The last piece of a drone's left wing begins at station 607 (mm from the centre line; y forward, z up). The aircraft has no legs: it stands on a narrow belly at z 0 and may lean over until a wing touches.

- Section at 607: leading edge y 137, trailing edge y 22, thickness 13.8, mean line through y 35, z 48.5. Ahead of y 96 the neighbour stops at 605.5.
- Carbon ending at station 626, to be held for life: 4 mm tube at y 62, z 51; 2 mm rods at y 102, z 50 and 57.
- Neighbour's end rib: 1 mm thick, 602 to 603, with window edges at y 80 and 106.
- A 1.5 mm hinge pin, bonded at its far end, stops at 605.5, y 35, z 48.5, and must not creep out if that bond fails.
- Stay within station 850.
- Air load: 4.4 N, 65 mm beyond the joint.
- Temperature: 0 to 60 °C.
- Quantity: 12 a year.

A straight tip would be the first thing to touch when the aircraft leans, and it is the thinnest part of the wing. I sweep it back and curl it up by 51 mm over its 144 mm length. The wing then rests near the joint, where the carbon is.

The air load makes 4.4 N × 65 mm = 0.29 N m at the joint. The two rods, 7 mm apart, take that as 41 N each, over 119 mm² of bond: 0.3 MPa. So 20 mm sleeves are ample, filled with epoxy through ports underneath.

The double curve and the sleeves inside suit powder printing in PA12, standing on the root. The skin is 0.72 mm with a shallow grid, and the last few millimetres are solid, because a hollow there would be too thin to clear of powder.

Two clips reach through the neighbour's windows and hold the tip while the epoxy cures. A closed patch of the root covers the hinge pin's end.

CAD program (build123d, mm):

```python
"""Wing tip left."""

import math
from functools import cache
from build123d import *

SKIN = 0.72
RIB, GRID_Y = 0.72, 42  # triangular grid inside every skin: its width and first line
GRID_PITCH = 30
GRID_DEPTH = 1.4
EDGE, CAMBER, INCIDENCE = 0.9, 0.028, 2.5  # trailing edge
SEAMS = (97, 230, 417, 607)
TIP_STEP, TIP_STEP_Y = 1.5, 96  # ahead of this the tip's seam steps inboard
HINGE_Y, HINGE_Z = 35, 48.5
CENTRE = [(-24, 238, -19, 33, 0), (-12, 238, -19, 33, 0), (0, 238, -19, 33, 0), (11, 238, -17, 33, 0),
          (21, 237, -12, 33, 0), (29.5, 233.5, -8.5, 32.5, 0), (37, 224, -6.3, 31, 0),
          (44, 210, -4.8, 28.6, 0), (53, 197.5, -3.7, 26.2, 0), (65, 187.5, -3, 24, 0), (80, 180.5, -2.5, 22.3, 0), (SEAMS[0], 177, -2, 21.5, 0)]
PANEL = [CENTRE[-1], (SEAMS[1], 170, 2, 20.2, 0), (SEAMS[2], 155, 10, 17.4, 0), (SEAMS[3], 137, 22, 13.8, 0)]
TIP = [PANEL[-1], (627, 134.5, 23.3, 13.3, 1), (647, 130.5, 24.6, 12.7, 4), (667, 125, 25.6, 11.9, 9), (686, 118, 26, 11, 15.3), (703, 110.5, 25.6, 10.1, 22.6),
       (718, 102, 24, 9.1, 30.2), (730, 93.5, 21, 8.1, 37), (739, 85, 17.5, 7, 42.6),
       (745.5, 76, 14.8, 5.6, 47), (749.5, 66, 14, 3.8, 49.8), (751, 56, 15, 1.8, 51)]
PLAY, LEAD_IN = 0.3, 0.4
END_PLAY = 4
MAIN_Y = 122
MAIN_Z = 53.7
MAIN_D = 8
MAIN_END = 440
CAP_Y, CAP_ZS, CAP_D, CAP_SPAN = 102, (50, 57), 2, (103, 626)
REAR_Y = 62
REAR_Z = 51
REAR_D = 4
REAR_SPAN = (51, 626)
RECESS = 4
END_RIB = 1
BOND, BOND_WEB, GLUE_PORT, WITNESS = 20, 1, 3, 1.5  # the sleeves in which caps and rear spar are bonded, and their two holes in the underside
TIP_SEATS = SEAMS[3] + BOND
POSTS = [(58, 66), (80, 85), (98.5, 106), (115.5, 128.5)]  # what stands between an end rib's windows
CLIP_WIDE, CLIP_THICK, BARB, CLIP_PLAY = 5, 0.9, 0.7, 0.2
CLIP_EDGES = [(POSTS[1][0], 1), (POSTS[2][1], -1)]
TAB_YS = (69, 92, 112)


def block(x0, x1, y0=-600, y1=600, z0=-100, z1=250):
    return Solid.make_box(abs(x1 - x0), abs(y1 - y0), abs(z1 - z0), Plane((min(x0, x1), min(y0, y1), min(z0, z1))))


def rod(d, a, b, d_end=None):
    """A cylinder, or a cone, from the point a to the point b."""
    way = Vector(b) - Vector(a)
    plane = Plane(origin=a, z_dir=way)
    return Solid.make_cone(d / 2, d_end / 2, way.length, plane) if d_end and abs(d_end - d) > 0.01 else Solid.make_cylinder(d / 2, way.length, plane)


def along_x(d, x0, x1, y=0, z=0, d_end=None):
    return rod(d, (x0, y, z), (x1, y, z), d_end)


def along_z(d, z0, z1, x=0, y=0):
    return rod(d, (x, y, z0), (x, y, z1))


def lead_in(d, mouth, way):
    """The chamfer at the mouth of a bore that runs in along way."""
    return rod(d + 4 * LEAD_IN, Vector(mouth) - Vector(way) * LEAD_IN, Vector(mouth) + Vector(way) * 2 * LEAD_IN, d - 2 * LEAD_IN)


def prism(points, way):
    return Solid.extrude(Face(Wire.make_polygon(points)), way)


OUTER, INNER, CORE = range(3)  # outside of the skin, inside of the skin, crest of the ribs
STEPS = 6
INNER_STEPS = 8


def half_depth(thick, f):
    """Half the thickness of a NACA four-digit section at the fraction f of its chord."""
    return 5 * thick * (0.2969 * math.sqrt(f) - 0.126 * f - 0.3516 * f**2 + 0.2843 * f**3 - 0.1036 * f**4) + EDGE / 2 * f


def cambered(row, y):
    """Height of the wing's mean line, which passes through the aileron hinge's axis, and in the tip above it by the row's rise."""
    _, le, te, _, rise = row
    arch = lambda at: CAMBER * (le - te) * (f := (le - at) / (le - te)) * (1 - f) * (4.9 - 2 * f)
    return HINGE_Z + rise + (y - HINGE_Y) * math.tan(math.radians(INCIDENCE)) + arch(y) - arch(HINGE_Y)


def symmetric(row, y):
    return 0


def row_at(rows, x):
    a, b = next((pair for pair in zip(rows, rows[1:]) if x <= pair[1][0]), rows[-2:])
    return [u + (v - u) * (x - a[0]) / (b[0] - a[0]) for u, v in zip(a, b)]


def depth_at(rows, x, y):
    _, le, te, thick, _ = row_at(rows, x)
    return half_depth(thick, (le - y) / (le - te))


def last_fraction(thick, least):
    """The part of a section's chord behind which less than least is left to each side."""
    return max(k / 1000 for k in range(300, 1001) if half_depth(thick, k / 1000) >= least)


def foil(row, line, sunk=0, least=0):
    """Points of a wing section, from the lower trailing edge round the nose. It is thinner by sunk, and ends where less than least is left."""
    x, le, te, thick, _ = row
    end = last_fraction(thick, least)
    points = []
    for k in range(-STEPS, STEPS + 1):
        f = end * (k / STEPS) ** 2
        y = le - (le - te) * f - 1.5 * sunk * max(1 - f / 0.3, 0) ** 2
        points.append(Vector(x, y, line(row, y) + math.copysign(half_depth(thick, f) * (1 - sunk / half_depth(thick, max(f, 0.3))), k)))
    return points


def spline(points, tangents=None):
    return Edge.make_spline(points, tangents, parameters=list(range(len(points))), scale=False)


def on_skin_curve(row, line, least):
    """Points of a wing section's outer curve itself, so that the wall under it comes out even."""
    curve, end = spline(foil(row, line)).geom_adaptor(), math.sqrt(last_fraction(row[3], least))
    return [Vector(curve.Value(STEPS * (1 + end * k / INNER_STEPS))) for k in range(-INNER_STEPS, INNER_STEPS + 1)]


def moved_in(rings, depth, nose=0):
    """The points of a loft's sections, moved square to its surface; the one on a leading edge goes further by nose."""
    step = lambda items, i: (items[max(i - 1, 0)], items[min(i + 1, len(items) - 1)])
    out = []
    for j, ring in enumerate(rings):
        before, after = step(rings, j)
        out.append([p - (step(ring, k)[1] - step(ring, k)[0]).cross(after[k] - before[k]).normalized() * (depth + nose * (k == INNER_STEPS))
                    for k, p in enumerate(ring)])
    return out


def in_section(outside, inside):
    """The point in the plane of its own section that lies as deep under the surface as inside does."""
    shift = inside - outside
    flat = Vector(0, shift.Y, shift.Z)
    return outside + flat * (shift.length / flat.length) ** 2


def lofted(rings, tangents=lambda ring: None):
    wires = [Wire([spline(r, tangents(r)), Edge.make_line(r[-1], r[0])]) for r in rings]
    return Solid.make_loft(wires, ruled=len(wires) == 2)


def wing_sections(rows, layer, line=cambered, skin=SKIN, grid=GRID_DEPTH):
    if layer == OUTER:
        return [foil(r, line) for r in rows]
    if layer == CORE:
        return [foil(r, line, grid, grid + 0.3) for r in rows]
    outside = [on_skin_curve(r, line, skin + 0.3) for r in rows]
    return [list(map(in_section, outside[j], ring)) if j in (0, len(rows) - 1) or line == symmetric else ring
            for j, ring in enumerate(moved_in(outside, skin, 0.15))]


def wing_form(rows, layer, **walls):
    return lofted(wing_sections(rows, layer, **walls))


def rib_grid(x0, x1, y0, y1, first=GRID_Y):
    """Walls on a triangular grid, standing between x0 and x1 and from y0 to y1; first is the y of one of its lines."""
    side, radius = 2 * GRID_PITCH / math.sqrt(3), 2 * GRID_PITCH / 3 - RIB
    rows = range(math.floor((y0 - first) / GRID_PITCH), math.ceil((y1 - first) / GRID_PITCH))
    columns = range(math.floor(2 * x0 / side), math.ceil(2 * x1 / side) + 1)
    with BuildSketch(Plane.XY.offset(-20)) as grid:
        with Locations(((x0 + x1) / 2, (y0 + y1) / 2)):
            Rectangle(x1 - x0, y1 - y0)
        with Locations(*(Pos(i * side / 2, first + GRID_PITCH * (j + (1 if (i + j) % 2 else 2) / 3)) * Rot(0, 0, 90 if (i + j) % 2 else -90)
                         for i in columns for j in rows)):
            RegularPolygon(radius, 3, mode=Mode.SUBTRACT)
    return [Solid.extrude(face, (0, 0, 150)) for face in grid.faces()]


def ribbed_room(inner, core, walls, solid):
    """The air inside a skin. The core cuts the walls down to shallow ribs; solid is what else stands inside."""
    with BuildPart() as ribs:
        add(walls)
        add(core, mode=Mode.SUBTRACT)
    with BuildPart() as room:
        add(inner)
        add([ribs.part, *solid], mode=Mode.SUBTRACT)
    return max(room.solids(), key=lambda s: s.volume)  # closed crumbs between the ribs print solid


def clip(catch, way, over, length):
    """A snap arm that comes along way from its root, length behind the edge at catch, and hooks BARB past that edge toward over."""
    catch, way, over = Vector(catch), Vector(way), Vector(over)
    outline = [(-length - 1, 1), (-length, 1), (-length, -0.1), (CLIP_PLAY, -0.1), (CLIP_PLAY, BARB),
               (0.9, BARB), (3, -0.2), (3, -0.1 - CLIP_THICK), (-length - 1, -0.1 - CLIP_THICK)]
    wide = way.cross(over) * CLIP_WIDE
    return prism([catch + way * a + over * b - wide / 2 for a, b in outline], wide)


def rib_at(seam, side):
    """The two faces of the recessed end rib on that side of a seam."""
    return sorted((seam + side * RECESS, seam + side * (RECESS + END_RIB)))


def rib_posts(x0, x1, posts=POSTS):
    return [block(x0, x1, y0, y1, 30, 75) for y0, y1 in posts]


def glue_ports(x, way, grown=0):
    """From the underside into the middle of the sleeves that begin at x, and a witness hole near their end. The caps' port passes both sides of the lower cap."""
    return [along_z(d + 2 * grown, 30, top + grown, x + way * at, y)
            for y, top in ((REAR_Y, REAR_Z), (CAP_Y, CAP_ZS[1])) for d, at in ((GLUE_PORT, BOND / 2), (WITNESS, BOND - 2.5))]


def bond_seats(x, way):
    """A closed sleeve round each cap and the rear spar, on webs to both skins."""
    end = x + way * BOND
    return [along_x(REAR_D + PLAY + 2 * RIB, x, end, REAR_Y, REAR_Z), *(along_x(CAP_D + PLAY + 2 * RIB, x, end, CAP_Y, z) for z in CAP_ZS),
            *(block(x, end, y - BOND_WEB / 2, y + BOND_WEB / 2, 30, top) for y, top in ((REAR_Y, 60), (CAP_Y, 65))), *glue_ports(x, way, RIB)]


def rod_lead_ins(cap_x, rear_x, way):
    return [lead_in(REAR_D + PLAY, (rear_x, REAR_Y, REAR_Z), (way, 0, 0)), *(lead_in(CAP_D + PLAY, (cap_x, CAP_Y, z), (way, 0, 0)) for z in CAP_ZS)]


def spar_holes():
    return [along_x(MAIN_D + PLAY, -MAIN_END - END_PLAY, MAIN_END + END_PLAY, MAIN_Y, MAIN_Z),
            along_x(REAR_D + PLAY, REAR_SPAN[0] - END_PLAY, TIP_SEATS + PLAY, REAR_Y, REAR_Z),
            *(along_x(CAP_D + PLAY, CAP_SPAN[0] - PLAY, TIP_SEATS + PLAY, CAP_Y, z) for z in CAP_ZS)]


def tip_step():
    return block(SEAMS[3] - TIP_STEP, SEAMS[3] + 1, TIP_STEP_Y, 190, 30, 75)


def skin_tabs(seam):
    """They keep the two skins flush."""
    row, parts = row_at(PANEL, seam), []
    for y in TAB_YS:
        for up in (1, -1):
            on_skin = lambda at: Vector(seam, at, cambered(row, at) + up * depth_at(PANEL, seam, at))
            across = on_skin(y + 2) - on_skin(y - 2)
            inward = Vector(up, 0, 0).cross(across).normalized() * -1
            lip = 0.3 - TIP_STEP * (seam == SEAMS[3] and y > TIP_STEP_Y)
            outline = [(4.5, 0.4), (lip, 0.4), (lip, SKIN + 0.2), (-2, SKIN + 0.2), (-3, SKIN + 0.4), (-3, SKIN + 1.25), (4.5, SKIN + 1.5)]
            parts.append(prism([on_skin(y - 2) + Vector(a, 0, 0) + inward * b for a, b in outline], across))
    return parts


def joint_clips(seam):
    """At a bonded seam: two clips that hook behind the next rib inboard, and the skin's tabs."""
    row, reach = row_at(PANEL, seam), 2 * RECESS + END_RIB
    return [*(clip((seam - RECESS - END_RIB, y, cambered(row, y)), (-1, 0, 0), (0, way, 0), reach) for y, way in CLIP_EDGES), *skin_tabs(seam)]


@cache
def make_wing_tip_right():
    x0, inboard, clips = SEAMS[3], rib_at(SEAMS[3], 1), joint_clips(SEAMS[3])
    rows = [row_at(PANEL, x0 - 40), row_at(PANEL, x0 - 20), *TIP]
    walls = [*rib_grid(inboard[0], TIP[6][0] + 4, GRID_Y - RIB / 2, TIP[0][1] + 2), block(*inboard, -20, 190, 30, 75)]
    solid = [*rib_posts(*inboard), *bond_seats(x0, 1), *clips,
             block(TIP[9][0] - 1.5, TIP[-1][0]), block(x0 - 1, inboard[1], -20, HINGE_Y + 3)]  # the solid end, and a stop for the hinge pin
    with BuildPart() as p:
        add(wing_form(rows, OUTER))
        add(block(rows[0][0] - 1, x0) - tip_step(), mode=Mode.SUBTRACT)
        add([*spar_holes()[1:], *glue_ports(x0, 1), *rod_lead_ins(x0, x0, 1)], mode=Mode.SUBTRACT)
        add(clips)
        add(ribbed_room(wing_form(rows[:12], INNER), wing_form(rows[:10], CORE), walls, solid), mode=Mode.SUBTRACT)
    return p.part


piece = make_wing_tip_right()

with BuildPart() as p:
    add(piece.mirror(Plane.YZ))

result = p.part
```
